Each grapple jaw of an underwater vehicle hangs on two of these; 48 are needed a year. With the hinge axis as datum, two welded box beams, 50 mm wide and 70 mm high, have their undersides 203 mm up and their centres 80 mm outboard and 480 mm inboard. The hinge's flanged plastic bushes need a 32 mm seat, and the jaw's plates stand 56 mm apart round it. Loads are 9 kN down and 2.1 kN along the pin. A separate 10 mm brace, 50 mm outboard, is welded to one face from 35 to 255 mm up. A zinc anode needs M8 at 350 mm inboard, 230 up; bonding lugs need M6 at 200 inboard, 220 up, and 4 outboard, 150 up. It works in sea water.

The piece joins two beams and carries a hinge well off their middle, all in one plane. A laser-cut 15 mm plate of 6061-T6 does both jobs and welds to the beams.

It fits between the beams, and 12 mm lips run under them, so the downward load doesn't hang on side welds alone. Below, an upright arm 71 mm wide and a sloping one meet at the hinge, with a triangular window between them. The upright alone would see 8.5 MPa of pull and, 25 mm off the load's line, 18 MPa of bending. Load along the pin is the harder case, and the brace takes it above the hinge.

A boss of 42 mm radius leaves 26 mm round the seat. The seat is bored after welding, in line with its partner, since welding moves the plates. Cut edges are chamfered 0.5 mm for the hands that work there.

The part in CadQuery (millimetres):

```python
"""Hanger. Joins the two carrier beams and hangs one hinge; y = 0 is the hinge's height.

x = 0 is midway between the beams, the hinge is at x = 200, and outboard is toward +x.
The heights among the constants are the vehicle's, in which the hinge is at 950."""

from math import acos, atan2, cos, degrees, hypot, radians, sin
import cadquery as cq

EDGE_BREAK = 0.5  # on the cut edges that a hand meets
RING_Z = 1243
DECK_BEAM_H = 40
DECK_UNDER = RING_Z - DECK_BEAM_H / 2
CARRIER = 50
CARRIER_H = 70
CARRIER_Y = 280
CARRIER_UNDER, CARRIER_TOP = DECK_UNDER - CARRIER_H, DECK_UNDER - 5
HANGER_T, HANGER_BOSS, HANGER_LIP, HANGER_KNEE = 15, 42, 12, (261, 975)
BOND_ON_HANGER = [(0, 1170), (204, 1100)]
ANODE_AT = (150, 1180)
HINGE = (200, 950)
BUSH_D = 32


def polar(r, angle):
    return r * cos(radians(angle)), r * sin(radians(angle))


def tangent(point, centre, radius, side):
    """Where a line from the point touches the circle."""
    dx, dy = point[0] - centre[0], point[1] - centre[1]
    x, y = polar(radius, degrees(atan2(dy, dx) + side * acos(radius / hypot(dx, dy))))
    return centre[0] + x, centre[1] + y


def round_corners(plate, corners):
    """Rounds the upright edges of a plate; each corner is (x, y, radius)."""
    for x, y, radius in corners:
        plate = plate.edges(cq.selectors.NearestToPointSelector((x, y, HANGER_T / 2))).fillet(radius)
    return plate


inner, outer = CARRIER_Y - CARRIER / 2, CARRIER_Y + CARRIER / 2
top, under, eye = CARRIER_TOP - HINGE[1], CARRIER_UNDER - HINGE[1], (HINGE[0], 0)
lip = under - HANGER_LIP
knee = (HANGER_KNEE[0], HANGER_KNEE[1] - HINGE[1])

hanger = (
    cq.Workplane("XY")
    .moveTo(-outer, lip)
    .lineTo(*tangent((-outer, lip), eye, HANGER_BOSS, 1))
    .threePointArc((eye[0], eye[1] - HANGER_BOSS), tangent(knee, eye, HANGER_BOSS, -1))
    .lineTo(*knee)
    .lineTo(knee[0], lip)
    .lineTo(outer, lip)
    .lineTo(outer, under)
    .lineTo(inner, under)
    .lineTo(inner, top)
    .lineTo(-inner, top)
    .lineTo(-inner, under)
    .lineTo(-outer, under)
    .close()
    .moveTo(*eye)
    .circle(BUSH_D / 2)
    .extrude(HANGER_T)
)
hanger = round_corners(hanger, [(*knee, 20), (knee[0], lip, 8)])

window_corners = [(-160, lip - 5, 12), (188, 35, 20), (190, lip - 5, 20)]
window = cq.Workplane("XY").polyline([c[:2] for c in window_corners]).close().extrude(HANGER_T)
hanger = hanger.cut(round_corners(window, window_corners))

hanger = hanger.faces("|Z").edges().chamfer(EDGE_BREAK)

# Tapped through: M8 for the anode, M6 for the bonds
hanger = (
    hanger.faces(">Z")
    .workplane(origin=(0, 0, HANGER_T))
    .pushPoints([(-ANODE_AT[0], ANODE_AT[1] - HINGE[1])])
    .hole(8)
    .faces(">Z")
    .workplane(origin=(0, 0, HANGER_T))
    .pushPoints([(y, z - HINGE[1]) for y, z in BOND_ON_HANGER])
    .hole(6)
)

result = hanger
```
